- Five clamps lock the slides of a hand-operated milling machine. In each, this part carries the thrust of an M10 clamp screw to the gib, without marking the gib.
- Datum: the screw's flat steel point, 8 mm across. The gib's back crosses the bore's axis 10 mm ahead of it.
- That back is ground cast iron. It leans 30 degrees from square to the bore, and a 1 : 50 taper along the slide turns the direction of its lean by about 2 degrees.
- The bore between them is the screw's tapping hole, 8.5 mm. The part goes in from outside, through the thread.
- Thrust: 100 N at the end of a 63 mm handle gives 6.3 N m / (0.2 x 10 mm) = 3,150 N.
- Way oil, coolant and fine chips reach it.
- 1,500 a year.

The screw turns on one end of this part and the other end presses on a ground gib, so the part should be the softest of the three. I use brass. The pressure under the screw's point is 3,150 / 50 mm2 = 63 N/mm2, which brass carries.

It is turned from bar and parted off, and one end is then milled on an angle plate. The diameter is 8.4 mm, so it drops through the M10 thread and slides in the 8.5 mm hole. The length is 10 mm on the axis, which fills the space between screw and gib.

The gib's end is bevelled at 30 degrees. A square end would touch the sloping gib at one edge only. The body stays plain and round, with no key or flat, so it can turn the 2 degrees that the gib's taper asks for, and the bevel then lies flat.

CAD program (build123d, mm):

```python
"""Lock plunger. The origin is the middle of its bevel, on the gib's back; the screw's point bears on the end at z = 10."""

import math
from build123d import *

RUN = 0.05  # play of a running fit, off the shaft
ADD = Mode.ADD


def square_to(axis, w):
    return {"X": Plane.YZ.offset(w), "Y": Plane.XZ.offset(-w), "Z": Plane.XY.offset(w)}[axis]


def rod(axis, d, start, end, at=(0, 0), mode=ADD):
    with Locations(square_to(axis, (start + end) / 2).location * Pos(*at)):
        Cylinder(d / 2, abs(end - start), mode=mode)


SLOPE = 1 / math.tan(math.radians(60))
LOCK_BORE, LOCK_PLUNGER_L = 8.5, 10  # a plunger lies in the tap hole between each lock screw and its gib

with BuildPart() as plunger:
    rod("Z", LOCK_BORE - 2 * RUN, -3, LOCK_PLUNGER_L)
    split(bisect_by=Plane((0, 0, 0), z_dir=(SLOPE, 0, 1)))

result = plunger.part
```
